On the outer flank of a walking robot's thigh, this piece carries two 2.8 kg motors, each on a plate of its own. The plates lie square to the thigh, one above and one below, 76 mm apart, and each is held by two M5 screws, 10 and 74 mm out from the flank on the line of the thigh's 12 mm web; the thigh offers two M6 screw places midway between the plates, 14 and 34 mm in front of that line, and one motor's case passes 6.5 mm behind it, with a rating plate in the middle of its near side, 27 mm wide and 0.5 mm proud, from 24 to 72 mm above the lower plate. Belts pull the motors toward the thigh with about 180 N, left and right legs both need one, and that makes four a year.

The plates want a stiff upright between them, so this is a 12 mm thick wall, 84 mm wide and 76 mm high, on the web's line. Its edge bears on the thigh where the web backs it, and its back face stays 0.5 mm clear of the motor case behind, with a relief for the rating plate on it.

A foot 5 mm thick and 29 mm high runs forward along the flank to the two M6 screws. Everything is symmetrical about mid height, so the same piece turned over fits the other leg.

A 44 x 46 mm window takes out about 66 g and leaves side bars 20 mm wide. The M5 threads run 11 mm into the ends of these bars, where the metal is solid. With a flat back, the bar above the window would touch the motor's rating plate over 11 mm of its height, with no clearance left. So the backs of the bars above and below the window are milled 1 mm deep over their middle 34 mm, which gives 1 mm of clearance on either leg and lets the motor slide 2 mm each way to tighten its belt. I mill it from 7075-T6 from both faces, which keeps wall and foot in one piece, and drill the edge holes in a jig.

CAD program (CadQuery, mm):

```python
"""Motor frame. Stands on the thigh's outer side between its two motors; turned over, it fits the other leg.

The origin is the middle of the wall; the thigh's flank lies at x = -42, and its front is toward -y.
"""

import cadquery as cq

THIGH = 410  # hip to knee
CLEAR = {3: 3.4, 4: 4.5, 5: 5.5, 6: 6.6, 8: 9}
SEAT, HIP_SEAT = 200, 208  # from knee and hip to the bearing of the drive screw that each motor turns
THRUST_H = 20
LOCKNUT_H = 8
PULLEY_H = 15
PULLEY_HUB = 7
PULLEY_FROM = THRUST_H + LOCKNUT_H + PULLEY_HUB  # from the near end of that bearing to the belt pulley
PULLEY_GAP = 8  # motor face to pulley
WALL_TOP = 42
SIDE_SCREWS = (14, 34)  # the foot's M6 screws, from the web's middle
MOTOR_PLATE_T = 7
FRAME_W = 84
FRAME_T = 12
FRAME_FOOT = (5, 29)
FRAME_RELIEF = (34, 1)  # wide and deep, down the wall's back: clears the rating plate of the motor behind
WINDOW, FRAME_SCREWS = (44, 46), (-32, 32)  # the plates' M5 screws are set this wide so that a driver passes the terminal box on the upper motor
KNEE_MOTOR_Z = -THIGH + SEAT + PULLEY_FROM + PULLEY_H + PULLEY_GAP
HIP_MOTOR_Z = -HIP_SEAT - PULLEY_FROM + PULLEY_GAP
FRAME_H = KNEE_MOTOR_Z - MOTOR_PLATE_T - HIP_MOTOR_Z
SIDES = (-1, 1)

relief = cq.Workplane(origin=(0, FRAME_T / 2 - FRAME_RELIEF[1], 0)).box(
    *FRAME_RELIEF, FRAME_H, centered=(True, False, True)
)
foot = cq.Workplane(origin=(-FRAME_W / 2, -WALL_TOP, 0)).box(
    FRAME_FOOT[0], WALL_TOP, FRAME_FOOT[1], centered=(False, False, True)
)
window = cq.Workplane().box(WINDOW[0], 2 * FRAME_T, WINDOW[1]).edges("|Y").fillet(8)
side_holes = (
    cq.Workplane("YZ", origin=(-FRAME_W / 2, 0, 0))
    .pushPoints([(-y, 0) for y in SIDE_SCREWS])
    .circle(CLEAR[6] / 2)
    .extrude(FRAME_FOOT[0])
)

frame = cq.Workplane().box(FRAME_W, FRAME_T, FRAME_H).cut(relief).union(foot).cut(window).cut(side_holes)
for s in SIDES:
    frame = frame.cut(
        cq.Workplane(origin=(0, 0, s * FRAME_H / 2))
        .pushPoints([(x, 0) for x in FRAME_SCREWS])
        .circle(5 / 2)
        .extrude(-s * 11)
    )

result = frame
```
